A servo motor's shaft, 20,000 a year, turns at up to 5,000 rpm and passes on 19.11 N m at peak, with 490 N across its tip and 98 N along it. From the mounting face, rearward positive, it offers the coupling a 22 h6 end from -45 to -8 with an 8 x 7 x 32 key and an M6 thread 20 deep; then come an oil seal's lip for 25 mm between -5 and 2, a 25 x 15 bearing from 4.5 that locates it both ways, and a rotor core of 28 H7 bore from 33.5 to 121.5 with a 3 mm plate of 27.97 bore at each end. Behind them are a 17 x 12 bearing from 136 and an encoder hub with a 1:10 taper, 9 mm across at 158 and 10 long, drawn on by an M4 screw.

Everything the shaft carries slides on from one end or the other, so it is stepped down both ways from a 31 mm shoulder between front bearing and core. It is turned from C45 bar. The seats are ground between centres, which keeps bearings, core and taper on one axis. In a straight-mouthed threaded hole a centre would bear only on the thread's sharp edge, so each of the two opens in a 60 degree countersink, 9 mm across at the M6 and 6 mm at the M4, where the taper's 8 mm end keeps a rim 1 mm wide. The threads still reach 20 and 8 mm from the end faces; the countersinks take the first 2.6 and 1.7 mm.

The front bearing rests on that shoulder and is held by a circlip. The groove, 23.9 mm across, sees 490 N x 49.5 mm, or 18 MPa, well within C45. The seal's track is hardened against wear by the lip.

The core's seat is 28.03 mm, an interference that carries the torque without a key. It runs 3 mm past the rear plate. The bearing seats are 0.01 mm tight, and the rear one stops at a 22 mm neck.

The keyway is open at the tip, so the key's square end finishes flush there.

The part in CadQuery (millimetres):

```python
"""Shaft."""

import cadquery as cq

LEAD_IN = 0.5
PITCH = {2: 0.4, 3: 0.5, 4: 0.7, 5: 0.8, 6: 1}
FRONT_BEARING, FRONT_BEARING_AT = (25, 52, 15, 33.6), 4.5  # 6205: bore, outside, width, inner ring
REAR_BEARING, REAR_BEARING_AT = (17, 40, 12, 24.4), 136  # 6203
STACK_AT, STACK_L = 33.5, 88
CORE_BORE = 28
CORE_PRESS = 0.03
CORE_SEAT_SPARE = 3
PLATE_T = 3
SHAFT_D, SHAFT_OUT, SHAFT_USABLE = 22, 45, 37
KEY_H = 7
KEY_L = 32
KEYWAY_W, KEYWAY_DEPTH = 7.97, 4  # 8 P9
END_TAP_DEPTH, END_DRILL_DEPTH = 20, 24
SHOULDER_D, NECK_D, TAIL_D, BEARING_PRESS = 31, 22, 14, 0.01
SHAFT_CLIP_GROOVE = (23.9, 1.3)
TAPER_D, TAPER_AT, TAPER_L, TAPER = 9, 158, 10, 1 / 10  # self-locking encoder taper
TAIL_TAP_DEPTH, TAIL_DRILL_DEPTH = 8, 10.5
END_CENTRE_D, TAIL_CENTRE_D = 9, 6  # mouths of the centres between which the seats are ground


def half_section(*points):
    """An outline of (radius, z) points, to be revolved about z."""
    return cq.Workplane("XZ").polyline(points).close()


def band(d0, d1, z0, z1):
    """The half section of a plain ring."""
    return half_section((d0 / 2, z0), (d1 / 2, z0), (d1 / 2, z1), (d0 / 2, z1))


def blind_hole(d, depth, mouth_d=0, mouth_depth=0):
    """A drilled hole along -z with its 118 degree point; a tap or reamer may widen its mouth."""
    wall = [(mouth_d / 2, 0), (mouth_d / 2, -mouth_depth), (d / 2, -mouth_depth)] if mouth_d else [(d / 2, 0)]
    return half_section((0, 0), *wall, (d / 2, -depth), (0, -depth - 0.3 * d)).revolve()


def tapped_hole(d, drill_depth, tap_depth):
    return blind_hole(d - PITCH[d], drill_depth, d, tap_depth)


def centre(d):
    """A 60 degree countersink along -z, d across at its mouth."""
    return half_section((0, 0), (d / 2, 0), (0, -0.866 * d)).revolve()


def facing_front(z, tool):
    """A tool placed on a face that looks toward the shaft end."""
    return tool.rotate((0, 0, 0), (1, 0, 0), 180).translate((0, 0, z))


def shaft_steps():
    """Diameter, start and end of each step of the shaft, from its tip to the encoder's taper."""
    ends = [(SHAFT_D, SHAFT_USABLE - SHAFT_OUT),
            (FRONT_BEARING[0] + BEARING_PRESS, FRONT_BEARING_AT + FRONT_BEARING[2]),
            (SHOULDER_D, STACK_AT - PLATE_T),
            (CORE_BORE + CORE_PRESS, STACK_AT + STACK_L + PLATE_T + CORE_SEAT_SPARE),
            (NECK_D, REAR_BEARING_AT),
            (REAR_BEARING[0] + BEARING_PRESS, REAR_BEARING_AT + REAR_BEARING[2] + 1),
            (TAIL_D, TAPER_AT - 2)]
    return [(d, start, end) for (d, end), start in zip(ends, [-SHAFT_OUT] + [end for _, end in ends])]


def step_wall(d, start, end):
    """A step's outside as (radius, z), with a lead-in at the end that looks away from the shoulder."""
    r = d / 2
    if d == SHOULDER_D:
        return [(r, start), (r, end)]
    if end < STACK_AT:
        return [(r - LEAD_IN, start), (r, start + 1), (r, end)]
    return [(r, start), (r, end - 1), (r - LEAD_IN, end)]


SHAFT_TAPER = [((TAPER_D - TAPER * (z - TAPER_AT)) / 2, z) for z in (shaft_steps()[-1][2], TAPER_AT + TAPER_L)]

tail = TAPER_AT + TAPER_L
outline = [(0, -SHAFT_OUT), *[p for step in shaft_steps() for p in step_wall(*step)], *SHAFT_TAPER, (0, tail)]
clip_groove = band(SHAFT_CLIP_GROOVE[0], SHOULDER_D, FRONT_BEARING_AT - SHAFT_CLIP_GROOVE[1], FRONT_BEARING_AT).revolve()
keyway = (
    cq.Workplane("YZ", origin=(SHAFT_D / 2 - KEYWAY_DEPTH, 0, -SHAFT_OUT))
    .slot2D(2 * KEY_L, KEYWAY_W, 90)
    .extrude(KEY_H)
)

shaft = (
    half_section(*outline)
    .revolve()
    .cut(clip_groove)
    .cut(keyway)
    .cut(facing_front(-SHAFT_OUT, tapped_hole(6, END_DRILL_DEPTH, END_TAP_DEPTH)))
    .cut(facing_front(-SHAFT_OUT, centre(END_CENTRE_D)))
    .cut(tapped_hole(4, TAIL_DRILL_DEPTH, TAIL_TAP_DEPTH).translate((0, 0, tail)))
    .cut(centre(TAIL_CENTRE_D).translate((0, 0, tail)))
)

result = shaft
```
